For the vacuum gripper of a handling robot, design the part that carries the suction cups. Zero is the tool axis.

Four 30 mm cups with M12 × 1 stems go at (−56, ±58) and (6, ±58), facing the work. Their hoses attach on the other side. On that side also sits the ejector, 44 × 64 mm, centred at (−46, 0), with M4 threads at (−46, ±22). Your part is carried from behind by a foot plate that begins at x −16 and has M6 threads at (−4, ±26) and (16, ±26).

Each cup pulls with up to 42 N. Weight counts against the robot's payload. The gripper works in dust and splashes, and gets knocked. 1,500 a year.

The threads set the thickness. In 6 mm of 6061-T6, each M12 × 1 stem gets six turns, so the cups screw straight in without nuts. Strength would allow less: the two outer cups pull 84 N at 52 mm from the nearest screws, whose holes leave 135 mm of width, which gives 84 × 52 / (135 × 6² / 6) = 5.4 MPa.

Aluminium keeps the weight off the payload and needs no paint here. The blank is laser-cut, then drilled and tapped, so a hirer's own cup pattern needs no new tool.

The plate is 98 × 148 mm with 12 mm corners, and leaves 16 mm from the outer cups' centres to the side edges. It ends at x −72, 16 mm beyond the outer cups' centres and 4 mm beyond the ejector. Past that it would carry nothing: another 60 mm, to x −132, would take 6 × 14.8 × 0.6 cm × 2.7 g/cm³ = 144 g more from the payload, on top of the plate's 223 g. Clearance holes take the ejector's and foot plate's screws from the front.

CAD program (FreeCAD, mm):

```python
"""Cup plate."""

import FreeCAD as App
import Part
from FreeCAD import Vector

CLEAR = {3: 3.4, 4: 4.5, 5: 5.5, 6: 6.6, 8: 9, 10: 11, 12: 13.5, 16: 18}


def grid(us, vs):
    return [(u, v) for k, u in enumerate(us) for v in vs[::-1 if k % 2 else 1]]


def drills(points, d):
    """Cylinders that pass right through the plate."""
    return [Part.makeCylinder(d / 2, CUP_PLATE_SHEET + 2, Vector(u, v, -1)) for u, v in points]


CUP_PLATE = (-72, 26, -74, 74, 12)  # ends 16 beyond the outer cups' centres
CUP_PLATE_SHEET = 6
CUP_PLATE_SCREWS = drills(grid([-4, 16], [-26, 26]), CLEAR[6])
CUPS = drills(grid([-56, 6], [-58, 58]), 12)  # tapped M12 x 1
EJECTOR_AT = (-46, 0)
EJECTOR_SCREWS = drills(grid([EJECTOR_AT[0]], [-22, 22]), CLEAR[4])

u0, u1, v0, v1, r = CUP_PLATE
thickness = CUP_PLATE_SHEET
holes = CUP_PLATE_SCREWS + CUPS + EJECTOR_SCREWS

piece = Part.makeBox(u1 - u0, v1 - v0, thickness, Vector(u0, v0, 0))
corners = [e for e in piece.Edges if abs(e.CenterOfMass.z - thickness / 2) < 0.001]
piece = piece.makeFillet(r, corners)
piece = piece.cut(holes)

result = piece
Part.show(result)
```
